The water tank of a mopping robot has a drain hole in its belly that stays shut in use and can be opened for service. Taking the hole's axis and the belly's outer face as datum, the hole is 6 mm in diameter and sits in a round-ended recess of 30.4 × 14.4 mm, 3.4 mm deep, with pilot holes for 2.2 mm screws 9.5 mm to either side. A silicone gasket, 29 × 13 mm with round ends and 2 mm thick, lies on the recess's floor and works at 20% squeeze; it has a 6 mm hole in the middle and 4.5 mm holes at the screws. Under the belly 5 mm are free, the water stands about 50 mm deep, and yearly demand is 50,000.

Fifty millimetres of water is only 0.5 kPa, so strength is no issue. What matters is an even squeeze on the gasket. I mould the cover in ABS, 1.8 mm thick and 30 × 14 mm, with 0.2 mm of play round it in the recess.

Round each screw a 4.4 mm spacer stands 1.6 mm high. It passes through the gasket and meets the recess's floor, so that the 2 mm gasket ends at 1.6 mm, however hard the screws are driven, and the plate lies flush with the belly.

With solid silicone this would fail. Rubber keeps its volume, and the gasket's 560 mm³ are some 20 mm³ more than the recess leaves round spacers and spigot at that height, so the plate would bow between its screws and squeeze least at the drain hole. So I ask the gasket's designer for soft closed-cell silicone sponge, 29 × 13 mm and 2 mm thick with the same holes. It gives way within its own volume and pushes back lightly, so the spacers seat and the plate stays flat.

A hollow spigot of 5.7 mm enters the drain hole and centres plate and gasket. The plate behind it is solid and does the closing.

Shallow 4.7 mm counterbores seat the screw heads. A ring on the outer face stands 0.8 mm proud, well within the free room. The mould parts at the inner face.

The model, in build123d:

```python
"""Valve plate."""

import math
from build123d import *

DRAFT = 0.6
PLAY = 0.3  # between mouldings that pass each other
SQUEEZE = 0.2
SMALL_CLEAR = 2.4
SMALL_BORE = 4.7


def both(*points):
    """Each point on the right, then its twin on the left."""
    return [(side * x, y) for x, y in points for side in (1, -1)]


VALVE_PLATE_L = 30
VALVE_PLATE_W = 14
VALVE_PLATE_T = 1.8
VALVE_SCREW = 9.5
VALVE_GASKET_T = 2  # soft closed-cell silicone sponge; solid rubber would bow the plate
VALVE_SPACER = 4.4
VALVE_SEAT = 0.8


def discs(points, d, bore=0):
    with BuildSketch() as sketch:
        with Locations(*points):
            Circle(d / 2)
            if bore:
                Circle(bore / 2, mode=Mode.SUBTRACT)
    return sketch.sketch


def disc(d, at=(0, 0), bore=0):
    return discs([at], d, bore)


def stadium(at, length, width):
    with BuildSketch() as sketch:
        with Locations(at):
            SlotOverall(length, width)
    return sketch.sketch


def prisms(sketch, z0, z1, draft=DRAFT, plane=Plane.XY):
    """The sketch at z0, extruded to z1 and narrowing by its draft."""
    solids, way = [], math.copysign(1, z1 - z0)
    for face in sketch.faces():
        solid = Solid.extrude(Pos(0, 0, z0) * face, (0, 0, z1 - z0))
        if draft:
            sides = [f for f in solid.faces() if abs(f.normal_at().Z) < 0.5]
            solid = solid.draft(sides, Plane((0, 0, z0), z_dir=(0, 0, way)), draft)
        solids.append(plane.location * solid)
    return solids


def pad(sketch, z0, z1, draft=DRAFT, plane=Plane.XY):
    add(prisms(sketch, z0, z1, draft, plane))


def pocket(sketch, z0, z1, draft=DRAFT, plane=Plane.XY):
    add(prisms(sketch, z0, z1, draft, plane), mode=Mode.SUBTRACT)


def holes(points, d, z0, z1, plane=Plane.XY):
    pocket(discs(points, d), z0, z1, 0, plane)


with BuildPart() as plate:
    pad(stadium((0, 0), VALVE_PLATE_L, VALVE_PLATE_W), 0, VALVE_PLATE_T, 0)
    pad(disc(10, bore=6), 0, -0.8, 0)
    pad(disc(6 - PLAY, bore=3.3), VALVE_PLATE_T, VALVE_PLATE_T + VALVE_GASKET_T + 0.8, 0)
    pad(discs(both((VALVE_SCREW, 0)), VALVE_SPACER), VALVE_PLATE_T, VALVE_PLATE_T + VALVE_GASKET_T * (1 - SQUEEZE), 0)  # set the gasket's squeeze
    holes(both((VALVE_SCREW, 0)), SMALL_BORE, 0, VALVE_SEAT)
    holes(both((VALVE_SCREW, 0)), SMALL_CLEAR, 0, VALVE_PLATE_T + VALVE_GASKET_T)

result = plate.part
```
